Six thousand of these a year carry a portable tool case in a van, one case each. The case weighs 13 kg full and must stay put at 1 g in a bend.

From the tray's front face, lower edge and middle: a 2 mm front plate is welded on ahead, so this piece starts at 2. Side plates are welded on at 211.75 either side. Their slide rivets are 24 up, at 77 and 307 back, and the tails need 8 mm holes wherever metal lies behind them. An M6 screw comes through the front plate in the middle, 24 up.

The case is 421 wide and 270 deep. Its underside is to lie 34 up, and its front 3.5 back. The case's back is bare only up to 33 above its underside; a hinge sits higher. The front plate stops the case forward, nothing yet stops it backward.

I fold the deck from one piece of 1 mm DC01 steel. Its top lies 34 mm up, and flanges 20 mm deep turn down at the front and both sides. They stiffen the deck and give the spot welds to the front and side plates their room.

At the back the sheet turns up instead, into a stop 14 mm high. It stays well under the hinge. Its face is 276.5 mm back, which leaves the case 3 mm of play there, so that it drops in easily.

The deck ends just behind that stop, so only the front pair of rivets has metal behind it. An 8 mm hole in each side flange clears their tails. The front flange has a 6.6 mm hole for the screw. The corners stay open, and nothing there needs welding. Laser cut, folded, welded up and powder coated with its tray.

The part in CadQuery (millimetres):

```python
"""Tray deck."""

import cadquery as cq

T = 1  # shells, drawers, trays, shelves and lids
PLATE_T = 2  # tray fronts, brace and lock strike
BEND = 1  # inside radius of every bend
EDGE = BEND + T  # from a face to the end of its bend
LAP = 20  # spot-welded flanges
WIDTH = 1016
MODULE_W = WIDTH / 2
BOLT_HOLE = 6.6
HAT_H = 27
LIGHT_DEEP = 12.7  # depth of a slide
DRAWER_HOLES = (35, 265)
SLIDE_Y, SLIDE_UP = 42, 24  # its front end; its middle above a front's lower edge
TAB_OUT = 0.55
SLIDE_IN = T + HAT_H  # its back from the shell's outside
RIVET_ROOM = 8
MOVING_RIVET_Y = [SLIDE_Y + y for y in DRAWER_HOLES]
BOX_W = MODULE_W - 2 * (SLIDE_IN + LIGHT_DEEP + TAB_OUT)
TRAY_DECK_Z = 34
TRAY_STOP_H = 14
CASE_D = 270
CASE_Y = 3.5
LID_PLAY = 1
LID_OUT = LID_PLAY + T


x, z, stop_y = BOX_W / 2 - T, TRAY_DECK_Z, CASE_Y + CASE_D + LID_OUT + T

# deck with its front flange and the stop at the back
deck = (
    cq.Workplane("YZ")
    .moveTo(stop_y, z + TRAY_STOP_H)
    .lineTo(stop_y, z + BEND)
    .tangentArcPoint((-BEND, -BEND))
    .lineTo(PLATE_T + EDGE, z)
    .tangentArcPoint((-EDGE, -EDGE))
    .lineTo(PLATE_T, z - LAP)
    .lineTo(PLATE_T + T, z - LAP)
    .lineTo(PLATE_T + T, z - EDGE)
    .tangentArcPoint((BEND, BEND))
    .lineTo(stop_y - BEND, z - T)
    .tangentArcPoint((EDGE, EDGE))
    .lineTo(stop_y + T, z + TRAY_STOP_H)
    .close()
    .extrude(x - EDGE, both=True)
)

# deck with its side flanges
sides = (
    cq.Workplane("XZ", origin=(0, stop_y - EDGE, 0))
    .moveTo(x, z - LAP)
    .lineTo(x, z - EDGE)
    .tangentArcPoint((-EDGE, EDGE))
    .lineTo(-x + EDGE, z)
    .tangentArcPoint((-EDGE, -EDGE))
    .lineTo(-x, z - LAP)
    .lineTo(-x + T, z - LAP)
    .lineTo(-x + T, z - EDGE)
    .tangentArcPoint((BEND, BEND))
    .lineTo(x - EDGE, z - T)
    .tangentArcPoint((BEND, -BEND))
    .lineTo(x - T, z - LAP)
    .close()
    .extrude(stop_y - PLATE_T - 2 * EDGE)
)

rivet_room = (
    cq.Workplane("YZ")
    .center(MOVING_RIVET_Y[0], SLIDE_UP)
    .circle(RIVET_ROOM / 2)
    .extrude(WIDTH, both=True)
)
bolt_hole = (
    cq.Workplane("XZ")
    .center(0, SLIDE_UP)
    .circle(BOLT_HOLE / 2)
    .extrude(WIDTH, both=True)
)

result = deck.union(sides).cut(rivet_room).cut(bolt_hole)
```
